The antenna cable of a ground robot leaves the side of its square steel mast and turns upward into a hose; this part protects it on the way. The mast's side is 35 mm wide, with about 27 mm of flat, and has a 15 mm hole for the cable. From the centre of that hole, the upper mouth lies 82.5 mm out and 69 mm up, facing straight up. A plastic nipple plugs into the mouth with a spigot 14.8 mm in diameter and 12 long, under an 18 mm shoulder. A silicone sleeve, 12 mm inside and 15 outside, lines the passage, and a plug 4 mm across must be threaded through. It stands in rain and among branches. 120 a year.

One bent piece of tube gives a smooth passage with no joint to leak. Steel tube of 18 × 1.5 mm has a 15 mm bore, which takes the sleeve and the nipple's spigot and matches the hole in the mast. Its outside is flush with the nipple's shoulder and leaves 4.5 mm of the mast's flat on each side for the weld.

S235 welds directly to the steel mast and is painted with it. A plastic elbow would need a bracket and a seal of its own.

The single 90° bend has a centre-line radius of 27 mm, one and a half times the diameter. That leaves straight ends of 55.5 and 42 mm. The bender can grip them, and the 12 mm spigot sits wholly in straight tube. The lower end is cut square and butts against the mast round the hole.

CAD program (CadQuery, mm):

```python
"""Elbow."""

import cadquery as cq

POST = 35
ELBOW_D = 18
ELBOW_WALL = 1.5
ELBOW_R = 27
ELBOW_OUT = 100
ELBOW_UP = 69
d = ELBOW_D
bore = ELBOW_D - 2 * ELBOW_WALL
start = 0
top = ELBOW_UP

out = ELBOW_OUT - POST / 2
path = (
    cq.Workplane("YZ")
    .moveTo(start, 0)
    .lineTo(-out + ELBOW_R, 0)
    .tangentArcPoint((-out, ELBOW_R), relative=False)
    .lineTo(-out, top)
)

result = (
    cq.Workplane("XZ")
    .workplane(offset=-start)
    .circle(d / 2)
    .circle(bore / 2)
    .sweep(path)
)
```
